A model excavator's coupler hooks its tools by two cross pins. Each pin stays with the tool.

- Along the pin, from its middle: coupler jaws, 6.2 mm wide, bear from 17.5 to 21.5 mm on each side; the tool's lugs, with 6.00 mm reamed holes, hold it from 22 to 25 mm.
- Digging loads each lug with up to 330 N.
- On the rear pin an M4 lock screw presses end-on at the middle. At 1 N m on its key it pushes with about 1,250 N. Both pins are to be the same.
- The pin must not wander sideways, yet a dealer must be able to replace it with a hex key. Washers 9 mm across and 0.8 mm thick, with M3x8 button screws, are in stock.
- Wet sand, frequent tool changes.
- 240 a year.

The lock screw loads the pin far more than digging does. Its 1,250 N acts midway between jaws whose centres are 39 mm apart, so the bending moment is 12.2 N m and the stress in a 5.95 mm bar about 590 MPa. Ordinary stainless would bend, and the screw's point would dent it. I use 420 stainless, hardened and then ground, which also resists sand.

The shape stays a plain bar, 50 mm long, flush with the outer faces of the lugs. Each end has an M3 thread with 8 mm of full depth; the stock screw reaches 7.2 mm through its washer. The washers overlap the lugs and keep the pin in place.

The threads are cut before hardening. They end well short of the middle, so the highly stressed part is solid. A 0.3 mm chamfer starts the pin in its reamed holes.

CAD program (CadQuery, mm):

```python
"""Tool pin."""

import cadquery as cq

PITCH = {1.6: 0.35, 2: 0.4, 2.5: 0.45, 3: 0.5, 4: 0.7, 5: 0.8, 6: 1, 8: 1.25}
RUN = 0.05  # running play, taken off the shaft
LEAD_IN = 0.3
PIN = 6

LUG_Z = 22
LUG_T = 3


def tapped(m, depth):
    """A tapped hole from the origin along +z; it ends in its pilot drill's point."""
    r = m / 2
    pilot, further = r - PITCH[m] / 2, 2 * PITCH[m]
    return (
        cq.Workplane("XZ")
        .polyline([
            (0, 0),
            (r, 0),
            (r, depth),
            (pilot, depth),
            (pilot, depth + further),
            (0, depth + further + 0.6 * pilot),
        ])
        .close()
        .revolve(360, (0, 0, 0), (0, 1, 0))
    )


d = PIN - RUN
length = 2 * (LUG_Z + LUG_T)
m = 3
depth = 8

hole = tapped(m, depth).translate((0, 0, -length / 2))

pillar = (
    cq.Workplane("XY")
    .circle(d / 2)
    .extrude(length / 2, both=True)
    .faces("<Z or >Z")
    .edges()
    .chamfer(LEAD_IN)
    .cut(hole)
    .cut(hole.mirror("XY"))
)

result = pillar
```
